This part holds the mains inlet and network socket of a bench instrument behind an opening in its rear cover, 150 mm wide and 82 mm high, which starts at the steel base. Seen from the front of the instrument, and measured from the opening's left edge and the base, the IEC C14 inlet is centred at 80 and 45 mm, the network coupler at 20 and 45 mm, and an M4 earth stud at 125 and 45 mm. The inlet's body is 27 x 31 mm, with holes for M3 screws 40 mm apart and its flange outside; the coupler needs a 16 mm square window and has tapped M3 fixings 28 mm apart. M4 threads in the base lie at 50 and 148 mm, 12 mm inside the cover. There is 10 mm of room to the left of the opening and 15 mm to the right. A plug pushes with up to 50 N. We build 200 a year.

An L of 1.52 mm 304 stainless, laser cut and folded once, puts every connector on one flat face and needs only two screws into the base. The upright face is 165 x 90 mm. It laps behind the cover by 5 mm on the left, 10 mm on the right and 8 mm at the top, so no gap shows. The foot is 18 mm deep.

A 50 N push at 45 mm height gives 2.25 N m at the fold. Over the full width that is 2,250 / (165 x 1.52² / 6) = 35 MPa, which is low for this steel.

The inlet has no threads of its own, so the plate has holes for two clinch nuts beside its 27.5 x 31.5 mm window. The coupler brings its threads and gets plain clearance holes. The earth stud is pressed into a hole of its own.

The part in FreeCAD (millimetres):

```python
"""Service plate, drawn in its place in the instrument.

x runs right from the instrument's left side, y from its front to the rear, z up from the bench.
The opening's left edge is at x = 1030, the top of the base at z = 60, the cover's inner face at y = 618.48.
"""

import FreeCAD as App
import Part
from FreeCAD import Vector

D = 620
T = 1.52
BASE = 60
REAR = D - T
INLET = (1110, 105)
LAN = (1050, 105)
EARTH = (1155, 105)
MAINS_PLATE = (1025, 1190)
Y, Z = Vector(0, 1, 0), Vector(0, 0, 1)


def both(middle, half):
    return middle - half, middle + half


CLEARANCE = {3: 3.4, 4: 4.5}
CLINCH = {3: (4.2, 6.3, 1.5)}  # shank, body, height

# Folded sheet. Inside radii are one thickness
left, right = MAINS_PLATE
points = [(REAR - 18, BASE), (REAR, BASE), (REAR, 150),
          (REAR - T, 150), (REAR - T, BASE + T), (REAR - 18, BASE + T)]
profile = Part.makePolygon([Vector(left, y, z) for y, z in points + points[:1]])
plate = Part.Face(profile).extrude(Vector(right - left, 0, 0))
for y, z, radius in ((REAR - T, BASE + T, T), (REAR, BASE, 2 * T)):
    middle = Vector((left + right) / 2, y, z)
    bend = [e for e in plate.Edges if e.CenterOfMass.isEqual(middle, 0.001)]
    plate = plate.makeFillet(radius, bend)

cutters = []
for (x, z), (width, height) in ((INLET, (27.5, 31.5)), (LAN, (16, 16))):
    cutters.append(Part.makeBox(width, T, height, Vector(x - width / 2, REAR - T, z - height / 2)))

# Clearance holes and clinch holes of the screws that meet this piece, and the hole for its earth stud
cutters.append(Part.makeCylinder(1.99, T, Vector(EARTH[0], REAR, EARTH[1]), -Y))
for x in both(INLET[0], 20):
    cutters.append(Part.makeCylinder(CLINCH[3][0] / 2, 6, Vector(x, REAR + 3, INLET[1]), -Y))
for x in both(LAN[0], 14):
    cutters.append(Part.makeCylinder(CLEARANCE[3] / 2, 6, Vector(x, REAR, LAN[1]), -Y))
for x in (1080, 1178):
    cutters.append(Part.makeCylinder(CLEARANCE[4] / 2, 8, Vector(x, REAR - 12, BASE + T), -Z))

result = plate.cut(cutters)
Part.show(result)
```
